A small gearmotor turns a concrete nozzle by a toothed belt. This plate carries the gearmotor under a fixed bearing block. Datum: the nozzle's axis and the block's lower face; "front" is toward the motor.

- Block: 170 mm across, four M8 threads on a 146 mm circle at 45° to the front.
- A bearing of 105 mm outside diameter ends flush with the block's lower face, and this plate must keep it in. A rotating hub of 84 mm passes through.
- Gearmotor, 2.8 kg, standing on the plate: 40 mm pilot, four M5 threads on a 52 mm circle, axis 145 mm to the front. The belt needs 2 mm of adjustment each way.
- Guards screw on from both sides, 65 mm off the middle, at 110 and 170 mm to the front, by M6. A camera bracket screws on 90 mm behind the axis, M6 at ±40 mm.
- Peak belt pull 1.8 kN. Washed daily. 20 a year.

Instead of a sliding motor mount on a fixed plate, the whole plate slides. Its four fixing holes are slots, 9 mm wide with 2 mm of travel each way, and the grip of four M8 screws, about 2 kN each, holds it against the belt.

The centre hole has to suit that travel. At 97 mm it overlaps the bearing's outer ring by 4 mm. The screws' play in the slots adds 0.5 mm to the travel, so with the plate fully shifted the overlap is still at least 1.5 mm, while the 84 mm hub keeps 4 mm of room.

I cut it from 12 mm stainless 304. That thickness lets the guards and the camera bracket screw into its edges, with 3 mm of steel on each side of an M6 thread, so no brackets are needed. The threads are 18 mm deep. The outline is 170 mm wide at the block and 130 mm at the motor. Laser cutting does the rest of the shape; only the gearmotor's pilot is bored on the mill, to locate its axis.

CAD program (build123d, mm):

```python
"""Nozzle plate. Z = 0 is its underside; its top, at Z = 12, lies against the block's lower face. X = Y = 0 is the nozzle's axis, and the front is toward -Y."""

import math
from collections import namedtuple
from build123d import *

CLEAR = {3: 3.4, 4: 4.5, 5: 5.5, 6: 6.6, 8: 9, 10: 11, 12: 13.5, 16: 17.5}
Reducer = namedtuple("Reducer", "d length shaft shaft_l nose pilot circle screw key key_h")  # keys to DIN 6885
SMALL_REDUCER = Reducer(60, 70, 14, 62, 20, 40, 52, 5, 5, 2)
FLANGE_T = 12
BLOCK_D = 170
BLOCK_CIRCLE = 146
BEARING = (75, 105, 16)
BELT_CENTRES = 145
BELT_SETTING = 2
NOSE_HALF = 65
NOSE_FRONT = -195
NOSE_BACK = 90
GUARD_SCREWS = (-110, -170)
YOKE_SCREW = 40
EDGE_TAP = 18


def patch(x0, x1, y0, y1, r=0, mode=Mode.ADD):
    with Locations(((x0 + x1) / 2, (y0 + y1) / 2)):
        if r:
            RectangleRounded(abs(x1 - x0), abs(y1 - y0), r, mode=mode)
        else:
            Rectangle(abs(x1 - x0), abs(y1 - y0), mode=mode)


def holes(points, d):
    with Locations(*points):
        Circle(d / 2, mode=Mode.SUBTRACT)


def rod(d, z0, z1, points=((0, 0),), plane=Plane.XY, mode=Mode.ADD):
    with Locations(*[plane.location * Pos(u, v, (z0 + z1) / 2) for u, v in points]):
        Cylinder(d / 2, abs(z1 - z0), mode=mode)


def bore(d, z0, z1, points=((0, 0),), plane=Plane.XY):
    rod(d, z0, z1, points, plane, Mode.SUBTRACT)


def corners(x, y, about=(0, 0)):
    return [(about[0] + i * x, about[1] + j * y) for i in (-1, 1) for j in (-1, 1)]


def circle_of_four(d):
    return corners(d / math.sqrt(8), d / math.sqrt(8))


SIDE, FRONT = Plane.YZ, Plane((0, 0, 0), (1, 0, 0), (0, -1, 0))  # sketches in (y, z) and in (x, z)

r = SMALL_REDUCER
with BuildPart() as part:
    with BuildSketch() as face:
        patch(-NOSE_HALF, NOSE_HALF, NOSE_FRONT, 0)
        patch(-BLOCK_D / 2, BLOCK_D / 2, -BLOCK_D / 2, NOSE_BACK)
        fillet(face.vertices(), 6)
        holes([(0, 0)], BEARING[1] - 8)  # holds the lower bearing's outer ring
        with Locations(*circle_of_four(BLOCK_CIRCLE)):
            SlotCenterToCenter(2 * BELT_SETTING, CLEAR[8], rotation=90, mode=Mode.SUBTRACT)  # the plate slides to tension the belt
        holes([(0, -BELT_CENTRES)], r.pilot)
        holes([(x, y - BELT_CENTRES) for x, y in circle_of_four(r.circle)], CLEAR[r.screw])
    extrude(amount=FLANGE_T)
    for side in (-1, 1):
        bore(6, side * (NOSE_HALF - EDGE_TAP), side * NOSE_HALF, [(y, FLANGE_T / 2) for y in GUARD_SCREWS], SIDE)
    bore(6, -NOSE_BACK, EDGE_TAP - NOSE_BACK, [(side * YOKE_SCREW, FLANGE_T / 2) for side in (-1, 1)], FRONT)

result = part.part
```
